Design the cover that closes the underside of a crawler's drive housing.
- The housing's face is 500 x 83 mm, with a bay in the middle of one long side, 120 long, that widens it to 111. The same cover should fit left and right housings.
- A 2 mm rubber cord lies in the housing's groove, 1.5 deep, 10.5 mm inside the edge.
- M4 threads, 10 deep, stand 5.5 mm inside the edge: twelve for the cover (either side of the middle, at 48, 135 and 238 mm on the straight long side, at 112 and 238 on the other, and at 40 on the bay), and four at 88 mm either side of the middle for a keel that lies flat against the cover and comes off in the field.
- Pressure: 1 bar from within or without. Sewage and grit.
- 120 a year.

The cover must stay flat enough to keep its cord squeezed, and leave a smooth face for the keel. I cut it from 6.35 mm 6061 plate by laser, drill and countersink it, and anodise it. A flat blank needs no tooling.

Stiffness matters more than strength. Along the outer edge the screws stand up to 126 mm apart. A strip of this plate bends there by 5 x 0.1 x 126⁴ / (384 x 69,000 x 21.3) = 0.22 mm at 1 bar. The cord is squeezed by 0.5 mm, so it stays tight.

The twelve cover screws are countersunk, and nothing stands out between cover and keel. The keel's four holes are plain 4.5 mm clearance holes. As they lie outside the cord, taking the keel off doesn't open the housing. The outline and holes are symmetrical end to end, so one part fits both sides.

The part in CadQuery (millimetres):

```python
"""Belly cover."""

import cadquery as cq

SIDES = (-1, 1)
CLEAR = {3: 3.4, 4: 4.5, 5: 5.5, 6: 6.6}
SINK = 2.24  # countersink, in screw diameters (ISO 10642)
HOUSING_L = 500
HOUSING_W = 83
BAY_L, BAY_W = 120, 111  # the wider part between the wheels
CORNER_R = 2
POCKET_R = 8
COVER_T = 6.35
COVER_INSET = 5.5
KEEL_SCREWS = [(s * 88, y) for s in SIDES for y in (COVER_INSET, HOUSING_W - COVER_INSET)]
COVER_SCREWS = [(s * x, y) for s in SIDES for x, y in (
    (48, COVER_INSET), (135, COVER_INSET), (238, COVER_INSET), (238, HOUSING_W - COVER_INSET), (112, HOUSING_W - COVER_INSET), (40, BAY_W - COVER_INSET))]


def housing_outline():
    a, b = HOUSING_L / 2, BAY_L / 2
    half = [(a, 0), (a, HOUSING_W), (b, HOUSING_W), (b, BAY_W)]
    return cq.Workplane("XY").polyline(half + [(-x, y) for x, y in reversed(half)]).close()


cover = (
    housing_outline()
    .extrude(COVER_T)
    .edges("|Z exc (<X or >X)")
    .fillet(POCKET_R)
    .edges("|Z and (<X or >X)")
    .fillet(CORNER_R)
)

# screws enter from below
cover = (
    cover.copyWorkplane(cq.Workplane("back"))
    .pushPoints(COVER_SCREWS)
    .cskHole(CLEAR[4], SINK * 4, 90)
)
cover = (
    cover.copyWorkplane(cq.Workplane("back"))
    .pushPoints(KEEL_SCREWS)
    .hole(CLEAR[4])
)

result = cover
```
